Needed: a cross tie that makes a robot's upper arm stiff in twist. The arm has two side plates, 28 mm apart inside; one tie goes near the top edge and one near the bottom. Datum: the shoulder axis, x along the arm; the arm's centreline runs midway between the plates.

- Plates: M3 clearance holes at x = 64 and 200, and, 2.8 deep, a close hole for a Ø3 pin at x = 94 and a slot for another at x = 170, which leaves that pin 0.2 mm either way along the arm. All lie 13 mm above or below the centreline.
- Room: a cable needs the space within 9 mm of the centreline. Plastic covers begin 16 mm from it.
- Cover bosses reach to 7 mm from the mid-plane at x = 74–80, 123–141 and 184–190. Openings in the covers' floors will follow the tie.
- Twist on the arm: about 7 N m.
- 800 a year.

A flat web can reach the side plates only between the cover bosses. Lugs therefore run out to the full 28 mm at the screws and pins, and the web narrows to a 13 mm neck where it passes the bosses.

Twist tries to slide the plates along the web's edges. Screws in clearance holes would resist that only by friction, so hardened pins sit in reamed edge holes, 7.4 mm deep, and the M3 screws just pull the plates tight. The pin at x = 94 takes each edge's slide alone; the one at x = 170 stands in a slot and only keeps the plate in line. In a box of 26 × 28 mm, 7 N m gives 4.8 N per mm of edge, or about 690 N over the web's 142 mm. On the 3 × 2.6 mm of pin in the plate that is 88 N/mm², which 6061-T6 bears easily.

The web is 5.5 mm thick. That leaves 1.25 mm beside each M3 edge thread and 0.25 mm of air to the covers. Two bays next to the pins are pocketed 4 mm deep, leaving a 1.5 mm skin.

It is milled from 6061-T6 plate in two set-ups. The edge threads and pin holes follow in a jig, because their position decides how straight the arm comes together.

The part in build123d (millimetres):

```python
"""Upper arm web. One above and one below, pinned and screwed between the side plates, close the upper arm to a box.
X = 0 is the shoulder axis. Z = 0 is the middle of the web's thickness, 13 mm from the arm's centreline, and Z points to the centreline."""

from build123d import *

UPPER_ARM = 264
M3 = 3
TAP_DRILL = 2.5
THREAD_DEEP, RUNOUT = 7.5, 1.5  # blind threads
REAM_SHORT = 0.6
PIN = 3
PIN_L = 10
PIN_OUT = 2.6
PIN_DRILL = 2.8
PIN_FIT = 0.02
LINK_HALF = 14
WEB_SCREW = (64, 13, LINK_HALF)
WEB_T = 5.5
WEB_NECK = 6.5
WEB_PIN = 94
WEB_POCKET = 4
UPPER_CLIP = 77
DOWN = (Align.CENTER, Align.CENTER, Align.MAX)


def facing(origin, way):
    """A place on a face whose outward normal is way."""
    return Location(Plane(origin, z_dir=way))


def drill(places, d, depth):
    with Locations(*places):
        Cylinder(d / 2, depth, align=DOWN, mode=Mode.SUBTRACT)


def tap(places, depth=THREAD_DEEP):
    drill(places, M3, depth)
    drill(places, TAP_DRILL, depth + RUNOUT)


def edge_holes(places, d, drilled, depth):
    """Reamed holes in an edge, which end in the drill's point"""
    drill(places, d, depth)
    drill(places, drilled, depth + REAM_SHORT)
    with Locations(*places), Locations((0, 0, -depth - REAM_SHORT)):
        Cone(0, drilled / 2, 0.3 * drilled, align=DOWN, mode=Mode.SUBTRACT)


def rounded(points, r=0):
    """A polygon with its corners rounded."""
    if sum(a[0] * b[1] - a[1] * b[0] for a, b in zip(points, points[1:] + points[:1])) < 0:
        points = points[::-1]
    with BuildSketch() as s:
        Polygon(*points, align=None)
        if r:
            fillet(s.vertices(), r)
    return s.sketch


def both_sides(points):
    """Half an outline, completed about the X axis."""
    return points + [(x, -y) for x, y in reversed(points) if y]


def pocket(sketch, top, deep):
    extrude(Plane.XY.offset(top) * sketch, deep, dir=(0, 0, -1), mode=Mode.SUBTRACT)


def web_plan():
    """X along the upper arm, Y across: lugs that reach the side plates, and necks that pass the covers' bosses."""
    x = WEB_SCREW[0]
    half = [(x - 3.2, LINK_HALF), (x + 4, LINK_HALF), (UPPER_CLIP - 5, WEB_NECK), (UPPER_CLIP + 5, WEB_NECK),
            (WEB_PIN - 5, LINK_HALF), (WEB_PIN + 5, LINK_HALF), (UPPER_ARM / 2 - 12, WEB_NECK)]
    with BuildSketch() as s:
        add(rounded(both_sides(half + [(UPPER_ARM - along, across) for along, across in reversed(half)])))
        fillet(s.vertices().filter_by(lambda v: abs(v.Y) < LINK_HALF - 1), 3.2)
    return s.sketch


def web_edge(x):
    return [facing((along, side * LINK_HALF, 0), (0, side, 0)) for side in (1, -1) for along in (x, UPPER_ARM - x)]


with BuildPart() as p:
    extrude(web_plan(), WEB_T / 2, both=True)
    bay = rounded(both_sides([(WEB_PIN + 4, 11), (WEB_PIN + 22, 4.6)]), 3.2)
    for panel in (bay, bay.mirror(Plane.YZ.offset(UPPER_ARM / 2))):
        pocket(panel, WEB_T / 2, WEB_POCKET)
    tap(web_edge(WEB_SCREW[0]))
    edge_holes(web_edge(WEB_PIN), PIN - PIN_FIT, PIN_DRILL, PIN_L - PIN_OUT)

result = p.part
```
